Granules leave a drone's spreading disc at 11 m/s or more, and some bounce upward. Shield what is above: battery, wiring, and the pumps and hoses behind the vessel.

Datum: the disc's axis, and the flat underside of the spreader housing as z = 0. The disc is 200 mm across; its vanes end at z = −23 and must throw freely to all sides. The housing is round, 240 mm across, with a drive box on one side, and takes four 3.5 mm tapping screws on a 106 mm radius, at 50, 135, 225 and 310° from the drive side. The tail lies at −65°. Granules fall onto the disc up to 77 mm from its axis. Skid tubes pass on the left and right, 193 mm from the axis.

On landing it brushes stubble and clods. Fertiliser, sun and washing. 20,000 a year.

A stiff shield this close to the ground could crack on a clod, so this one bends. I press it in EPDM, which stands sun, water and fertiliser.

It is a 3 mm ring, flat against the housing, that turns into a sloping brim 336 mm across. The lip hangs at z = −17, 6 mm above the vanes, so it stops what bounces up without touching the fan. Its centre lies 22 mm from the disc's axis toward the tail. The brim therefore reaches 190 mm on the pumps' side and 146 mm forward, and clears the skids by about 25 mm.

Thin rubber of this width would flap in the rotors' wash; 36 radial ribs, 2.4 mm thick, stiffen the brim. The central opening is 166 mm, round the disc's axis, so the granules fall through freely. Four 3.8 mm holes take the screws. Alone, these would hold the rubber too weakly: their 6.6 mm heads overlap it by only 1.4 mm all round, and a hole that stretches by three quarters slips over the head when a clod drags at the brim. So each screw has a wide stainless washer, 4.3 x 12 x 1 mm, under its head. It overlaps the rubber by 4.1 mm, and a hole must stretch to more than three times its width to slip over it. A 13 mm screw still reaches 9 mm into the housing.

CAD program (CadQuery, mm):

```python
"""Spreader skirt. The origin is on the disc's axis, 78 mm below the housing's underside: z = 78 here is the brief's z = 0. x points to the drive side."""

import math
import cadquery as cq

SPREADER_TURN = 155


def polar(radius, angle):
    return radius * math.cos(math.radians(angle)), radius * math.sin(math.radians(angle))


SHROUD_Z = 78
SHROUD_SCREWS = [polar(106, a) for a in (50, 135, 225, 310)]
SKIRT_DROP = 17
SKIRT_AT, SKIRT_T = polar(22, 90 - SPREADER_TURN), 3


def make_spreader_skirt():
    lip = -SKIRT_DROP
    skirt = (
        cq.Workplane("XZ")
        .polyline([(0, 0), (138, 0), (166, lip + 4), (168, lip), (165, lip), (164, lip + 2), (137, -SKIRT_T), (0, -SKIRT_T)])
        .close()
        .revolve(360, (0, 0), (0, 1))
    )
    rib = (
        cq.Workplane("XZ")
        .polyline([(139, -1.5), (164, lip + 4), (164, lip + 7.5), (143, -0.5)])
        .close()
        .extrude(1.2, both=True)
    )
    for k in range(36):
        skirt = skirt.union(rib.rotate((0, 0, 0), (0, 0, 1), 10 * k + 5))
    skirt = skirt.translate((*SKIRT_AT, SHROUD_Z))

    top = cq.Workplane("XY", origin=(0, 0, SHROUD_Z))
    opening = top.circle(166 / 2).extrude(-5)
    screws = top.pushPoints(SHROUD_SCREWS).circle(3.8 / 2).extrude(-5)  # a washer 12 across under each screw's head holds the rubber
    return skirt.cut(opening).cut(screws)


result = make_spreader_skirt()
```
